- Middle section of a servo motor's body: holds the rear bearing and the brake.
- Datum: motor axis, z = 0 at the joint with the stator housing, rearward positive.
- Stator housing: 100 mm square, bore 85.9 mm, free for 5 mm ahead of the joint.
- Bearing 17 x 35 x 10, front face at z = −3, then 1.5 mm for a wave washer.
- Brake: 68 mm diameter, 28 mm long, 4 N·m, three M4 screws on a 59 mm circle, at 100°, 220° and 340°, with 4 mm heads.
- Resolver box behind, joint at z = 47; its spigot is 85.94 mm across and reaches in 3 mm.
- Four M4 tie screws pass at (44, 24), (−24, 44), (−44, −24), (24, −44).
- Two 5 mm leads run rearward at 38.5 mm radius: the stator's at 180°, through the whole piece, and the brake's own at 150°, from z = 32.5.
- Mounting screws with 10 mm heads stand at (±40.7, ±40.7) and need a driver from behind.
- Dusty shop; 400 a year.

The outline is the same from joint to joint, so the piece is sawn from a 6063 extrusion; the bores and the 3 mm spigot in front are turned. Its corners are notched to 34 mm from the centre lines. This clears the 10 mm screw heads by about 1.5 mm and leaves the driver a straight way.

A spigot of 85.88 mm centres it in the stator housing. The bearing seat starts in that spigot and is 11.5 mm deep, for bearing and washer. A 3 mm wall follows, and its other face carries the brake at z = 11.5. Brake and screw heads then end at 43.5 mm, 0.5 mm before the resolver box's spigot.

The brake chamber is bored to 86 mm. That fits the next spigot and leaves room for the leads beside the 68 mm brake. The wall at the flats is 7 mm. The brake screws' threads run through 14.5 mm of metal beside the bearing. Both lead holes run through there too, but only the stator's lead needs one; the hole at 150° stays empty.

The part in CadQuery (millimetres):

```python
"""Medium brake housing. z counts from the motor's flange face: the joint with the stator housing, the brief's z = 0, is at z = 81 here."""

import math
import cadquery as cq


def polar(radius, angle):
    return radius * math.cos(math.radians(angle)), radius * math.sin(math.radians(angle))


def circle_of(diameter, count, start=0):
    return [polar(diameter / 2, start + 360 * k / count) for k in range(count)]


LEAD_IN = 0.5  # chamfer at each seat and shaft end
PILOT_PLAY = 0.02
CLEARANCE = {3: 3.4, 4: 4.5, 5: 5.5, 6: 6.6, 8: 9, 10: 11, 12: 13.5, 16: 18}
SIDE, NOTCH = 100, 34
STATOR_OUTSIDE = 86
REAR_OUTSIDE, REAR_WIDTH = 35, 10
BRAKE_OUTSIDE = 68
MOTOR_PILOT = 3
LEAD_D = 5
STATOR_FIT = 0.1  # the housing is shrunk on at 160 C; the key takes the torque when a hot motor eases the grip
SPRING_ROOM = 1.5


def seat(diameter, mouth, floor, lead_in=LEAD_IN):
    """A bore from mouth to floor, with a lead-in."""
    r = diameter / 2
    inward = math.copysign(lead_in, floor - mouth)
    return (
        cq.Workplane("XZ")
        .polyline([(0, mouth), (r + lead_in, mouth), (r, mouth + inward), (r, floor), (0, floor)])
        .close()
        .revolve(360, (0, 0), (0, 1))
    )


def motor_outline(start, end):
    """A square with a notch at each corner, for the driver of the flange screws."""

    def outer(edge):
        return max(abs(edge.Center().x), abs(edge.Center().y)) > SIDE / 2 - 1

    base = cq.Workplane("XY", origin=(0, 0, start))
    across = cq.Workplane("XY", origin=(0, 0, start)).rect(2 * NOTCH, SIDE).extrude(end - start)
    return (
        base.rect(SIDE, 2 * NOTCH).extrude(end - start)
        .union(across)
        .edges("|Z").filter(lambda e: not outer(e)).fillet(7)
        .edges("|Z").filter(outer).fillet(3)
    )


start, end = 81, 128
m, u, v = 4, 44, 24
wall = start + REAR_WIDTH + SPRING_ROOM
ties = circle_of(2 * math.hypot(u, v), 4, math.degrees(math.atan2(v, u)))
brake_screws = circle_of(BRAKE_OUTSIDE - 2 * m - 1, 3, 100)

# where the leads of stator and brake come up
r = STATOR_OUTSIDE / 2 - 4.5
leads = [polar(r, 180), polar(r, 150)]

pilot = (
    cq.Workplane("XY", origin=(0, 0, start - MOTOR_PILOT))
    .circle((STATOR_OUTSIDE - STATOR_FIT - PILOT_PLAY) / 2)
    .extrude(MOTOR_PILOT)
)

result = (
    motor_outline(start, end)
    .union(pilot)
    .cut(seat(STATOR_OUTSIDE, end, wall))
    .cut(seat(REAR_OUTSIDE, start - MOTOR_PILOT, wall - MOTOR_PILOT))
    .faces(">Z").workplane(origin=(0, 0, end))
    .circle((REAR_OUTSIDE - 5) / 2).cutThruAll()
    .pushPoints(leads).circle((LEAD_D + 1.5) / 2).cutThruAll()
    .pushPoints(ties).circle(CLEARANCE[m] / 2).cutThruAll()
    # threads at the major diameter
    .pushPoints(brake_screws).circle(m / 2).cutThruAll()
)
```
